- Joins a geared motor, a reduction stage and a pinion to the plate that carries them.
- Datum: the motor's shaft where it leaves the ears' face; z outward (mm).
- Motor boss: 9 across, 1.5 high, to be centred.
- Mounting face at x -14.5, from z 0.3 to 8.6. An M4 screw comes through it at y 0, z 4.4, and reaches 5.4 into the hub, with 2 mm dowels at y ±7.
- Ball bearing 8 x 12 x 3.5, from z 7.3 to 10.8, carrying up to 145 N.
- The pinion turns round the hub's end: bore 30, from z 10.5 to a shoulder at 11.5.
- A cover opposite has six 3.45 studs on a 9.5 radius, ending at z 9.9. Those at ±y take M2 screws from the motor's side.
- With the motor stalled, the rack pushes the pinion toward the mounting face with 81 N at 18 from the axis and z 13.5; the stage returns 1.46 N m to the hub. Stalled on the way back, both are reversed.
- Greased, slow. 80 a year.

Bearing seat, motor pilot and running rim must share one axis, so I mill the hub from 7075 bar and hold the seat to the rim within 0.015. Hard anodising lets the pinion run on it.

The rim is 29.92 in the 30 bore and ends at z 11.4, 0.1 short of the shoulder. The bore steps from a 9.1 pilot through 10.6, which leaves a lip for the bearing's outer ring, to the seat.

Six sockets of 3.5, 1.5 deep, take the cover's studs and with them the stage's torque. The body narrows to a 14 nose near the motor, which gives the M2 heads their way in.

Toward the plate it runs out into a foot 20.5 wide. The 81 N act beyond the mounting face's end at z 8.6, so the M4 screw has to hold 81 × (13.5 - 8.6)/(8.6 - 4.4) = 95 N. On the way back they pull away from the plate, the foot tips about its other end at z 0.3, and the screw has to hold 81 × (13.5 - 0.3)/(4.4 - 0.3) = 261 N, still little for 5.4 of M4 thread in 7075. The pressed dowels fix its position.

CAD program (build123d, mm):

```python
"""Hub. Centres the motor by its boss, and carries the stage and its torque to the guide, a 4 mm piece between the hub's foot and the moving plate."""

import math
from build123d import *

SHEET = 5
CARRIAGE_X = 30  # front face of the moving plate
CARRIAGE_BACK = CARRIAGE_X + SHEET
M2_CLEAR = 2.2
M4_CORE = 3.3
M2_COUNTERBORE = 4.4
LEAD_IN = 0.3
DOWEL_D = 2  # ISO 8734
DOWEL_SEAT = DOWEL_D - 0.01
FACE_W = 6
RACK_Y = 47.5
AXIS_X = 53.5
GUIDE_T = 4
MOTOR_Y = 34
BOSS_D = 9
SIDE_D = 30  # the seam on both faces of the pinion
SIDE_PLAY = 0.1  # a side, of disc and pinion between hub and cover
RIM_D = SIDE_D - 0.08  # hub and cover, on which the pinion runs; hard anodising leaves 0.03 of the play
PINION_AT = RACK_Y - FACE_W / 2 - MOTOR_Y
HUB_BEARING = (8, 12, 3.5)  # MR128ZZ: 274 N static; 145 N with the motor stalled
BEARING_FIT = 0.005
DISC_AT = PINION_AT + 1
COLLAR = (8.8, 0.7)
HUB_BEARING_AT = DISC_AT - COLLAR[1] - HUB_BEARING[2]
HUB_D = 20.5
HUB_NOSE = (14, 5.9)  # diameter, length
HUB_TOP = DISC_AT - SIDE_PLAY
FLANGE_T = 2.5
FLANGE_AT = HUB_TOP - FLANGE_T
HUB_PILOT = (BOSS_D + 0.1, 2)
HUB_LIP_D = 10.6
HUB_FOOT = AXIS_X - CARRIAGE_BACK - GUIDE_T  # from the axis
HUB_SCREW_AT = 4.4  # one M4 between two dowels fixes hub and guide to the moving plate
HUB_TAP_DEPTH = 6.5
HUB_DRILL_DEPTH = 7.6
HUB_DOWEL_PITCH = 14
HUB_DOWEL_DEPTH = 3
STUD_COUNT = 6
STUD_CIRCLE_R = 9.5
STUD_SOCKET = 1.5
STUD_SOCKET_D = 3.5
LOW = (Align.CENTER, Align.CENTER, Align.MIN)
HIGH = (Align.CENTER, Align.CENTER, Align.MAX)


def polar(radius, degrees):
    return radius * math.cos(math.radians(degrees)), radius * math.sin(math.radians(degrees))


STUDS = [polar(STUD_CIRCLE_R, 90 + 360 * k / STUD_COUNT) for k in range(STUD_COUNT)]
SCREWED_STUDS = STUDS[::STUD_COUNT // 2]


def turned(profile):
    """The solid of a (radius, height) outline about Z."""
    with BuildPart() as part:
        with BuildSketch(Plane.XZ):
            Polygon(*profile, align=None)
        revolve(axis=Axis.Z)
    return part.part


def underside(spots):
    return [Location((x, y, 0), (180, 0, 0)) for x, y in spots]


def hub_outline(d):
    """A circle, run out to the hub's foot on -x."""
    corner = Vector(-HUB_FOOT, HUB_D / 2)
    touch = math.degrees(math.atan2(corner.Y, corner.X) - math.acos(d / 2 / corner.length))
    with BuildSketch() as outline:
        Circle(d / 2)
        Polygon((corner.X, -corner.Y), polar(d / 2, -touch), polar(d / 2, touch), (corner.X, corner.Y), align=None)
    return outline.sketch


def hub_bore():
    pilot, lip, seat = HUB_PILOT[0] / 2, HUB_LIP_D / 2, (HUB_BEARING[1] - BEARING_FIT) / 2
    return [(0, 0), (pilot + LEAD_IN, 0), (pilot, LEAD_IN), (pilot, HUB_PILOT[1]), (lip, HUB_PILOT[1]), (lip, HUB_BEARING_AT), (seat, HUB_BEARING_AT),
            (seat, HUB_TOP - LEAD_IN), (seat + LEAD_IN, HUB_TOP), (0, HUB_TOP)]


with BuildPart() as hub:
    extrude(hub_outline(HUB_NOSE[0]), HUB_NOSE[1])
    with BuildSketch(Plane.XY.offset(HUB_NOSE[1])):
        add(hub_outline(HUB_D))
    extrude(amount=FLANGE_AT - HUB_NOSE[1])
    with Locations((0, 0, FLANGE_AT)):
        Cylinder(RIM_D / 2, FLANGE_T, align=LOW)
    add(turned(hub_bore()), mode=Mode.SUBTRACT)
    with Locations(*[(x, y, HUB_TOP) for x, y in STUDS]):
        Cylinder(STUD_SOCKET_D / 2, STUD_SOCKET, align=HIGH, mode=Mode.SUBTRACT)
        Cone(STUD_SOCKET_D / 2, STUD_SOCKET_D / 2 + LEAD_IN, LEAD_IN, align=HIGH, mode=Mode.SUBTRACT)
    with Locations(*underside(SCREWED_STUDS)):
        CounterBoreHole(M2_CLEAR / 2, M2_COUNTERBORE / 2, FLANGE_AT)
    with Locations(Location((-HUB_FOOT, 0, HUB_SCREW_AT), (0, 90, 0))):
        Cylinder(4 / 2, HUB_TAP_DEPTH, align=LOW, mode=Mode.SUBTRACT)  # M4
        Cylinder(M4_CORE / 2, HUB_DRILL_DEPTH, align=LOW, mode=Mode.SUBTRACT)
        with GridLocations(0, HUB_DOWEL_PITCH, 1, 2):
            Cylinder(DOWEL_SEAT / 2, HUB_DOWEL_DEPTH + 1, align=LOW, mode=Mode.SUBTRACT)

result = hub.part
```
